- Four of these swing under one side of a 25 kg carton as a gripper holds it, and support that side if the grip slips.
- Datum: the middle of the steel shaft, 20 mm across, that turns all four; x toward the carton, z up.
- The carton's side is at x = 40, its underside at z = -253. Reach at least 60 mm under it, and take up no more than 20 mm below it.
- A jaw plate stands between shaft and carton, from x = 22 to 34, and ends at z = -242.
- Swung 70° outward, the whole tine must be at least 50 mm above the level of the carton's underside.
- If one tine catches on something, it takes the drive's whole 43 N m.
- 1,600 a year.

An L-shaped hook does the job: a leg down past the jaw plate and a finger under the carton. It lies in one plane, so it is laser-cut from 8 mm plate and needs no bend. A 20.3 mm hole slips over the shaft, to which the tine is welded.

The leg is 36 mm wide and clears the jaw plate by 4 mm. The finger ends at x = 110, so 70 mm of it lies under the carton. It tapers from 16 mm deep at the root to 5 mm at the tip. Swung out by 70°, the tip is the lowest point, about 60 mm above the carton's underside.

A caught tip sees 43 N m / 0.11 m = 390 N. The worst place is 41 mm from the tip, where the finger is 10 mm deep: 390 x 41 / 133 mm³ = 120 MPa. S355 leaves a factor of almost three, where ordinary S235 would leave less than two.

The part in CadQuery (millimetres):

```python
"""Tine, drawn flat: x points toward the carton, y up (z in the datum above), and z runs along the shaft."""

import cadquery as cq

SHAFT_D = 20
TINE_DROP = 253
TINE_T = 8
TINE_SIDE = [(-18, 18), (8, 18), (18, 8), *[(x, -TINE_DROP - under) for x, under in ((18, 0), (110, 0), (110, 5), (20, 16), (-18, 16))]]  # swung out, 60 above the carton's underside

tine = (
    cq.Workplane("XY")
    .polyline(TINE_SIDE)
    .close()
    .extrude(TINE_T)
    .edges("|Z")
    .fillet(2)
    .faces(">Z")
    .workplane(origin=(0, 0, 0))
    .hole(SHAFT_D + 0.3)
)

result = tine
```
